- Gives a robot's formed front shell a fixing point under its deck, where no screw may show from above.
- The shell is 3 mm ABS, painted outside. Its underside slopes by 3°, and the part hangs from it by a bond.
- A sheet-metal tab stands square to that underside, behind the part. Two M4 screws come through it from behind, 36 apart and 10 below the underside, and reach 6 past the tab.
- The screws come out whenever the shell is removed for service.
- The load is a hand on the deck and the shell's own shake: tens of newtons.
- Make 400 a year.

A bond to an ABS shell holds best with the same plastic, which also expands at the same rate. So this is a plain ABS block, sawn from bar and drilled. Its shape needs no mould.

It measures 60 x 25 x 20 mm. The 60 x 25 face is the bond: at 50 N of pull, 1,500 mm² sees 0.03 MPa on average. The screws pull at the rear face, 12.5 mm from the bond's middle, which adds 50 x 12.5 / (60 x 25² / 6) = 0.1 MPa at the rear edge. The 0.13 MPa there is still little for a bond between ABS and ABS. The block follows the deck's 3° slope simply by being stuck to it, so every face stays square.

The two holes enter the rear face at half its height, 18 mm each side of the middle. They are 5.6 mm across and 9 deep for pressed-in M4 inserts 6 mm long, because threads cut in ABS would wear out with repeated removal. The extra depth takes chips. Common M4 inserts ask for 5.6 mm: a 5 mm hole would be 0.6 mm too narrow, and inserts forced into it can split the ABS. If the chosen insert's data sheet gives another size, that one holds.

The model, in build123d:

```python
"""Deck block."""

import math
from build123d import *

WALL = 3  # vacuum-formed ABS
DRAFT = 3  # degrees, the slope of the deck's underside
DECK_Z = 152
SIDES = (-1, 1)
UNDER = (Align.CENTER, Align.CENTER, Align.MAX)
DECK_BLOCK_Y, DECK_BLOCK_L, DECK_BLOCK_W, DECK_BLOCK_H, DECK_SCREW_X, INSERT_D, INSERT_HOLE = -52, 60, 25, 20, 18, 5.6, 9  # INSERT_D is the hole that common M4 inserts ask for
DECK = Pos(0, DECK_BLOCK_Y, DECK_Z - WALL + DECK_BLOCK_Y * math.tan(math.radians(DRAFT))) * Rot(DRAFT, 0, 0)  # the deck's underside, at the block's rear edge
DECK_SCREWS = [DECK * Pos(side * DECK_SCREW_X, 0, -DECK_BLOCK_H / 2) * Rot(-90, 0, 0) for side in SIDES]

with BuildPart() as block:
    Box(DECK_BLOCK_L, DECK_BLOCK_W, DECK_BLOCK_H, align=(Align.CENTER, Align.MAX, Align.MAX))
    with Locations(*[DECK.inverse() * place for place in DECK_SCREWS]):
        Cylinder(INSERT_D / 2, INSERT_HOLE, align=UNDER, mode=Mode.SUBTRACT)

result = block.part
```
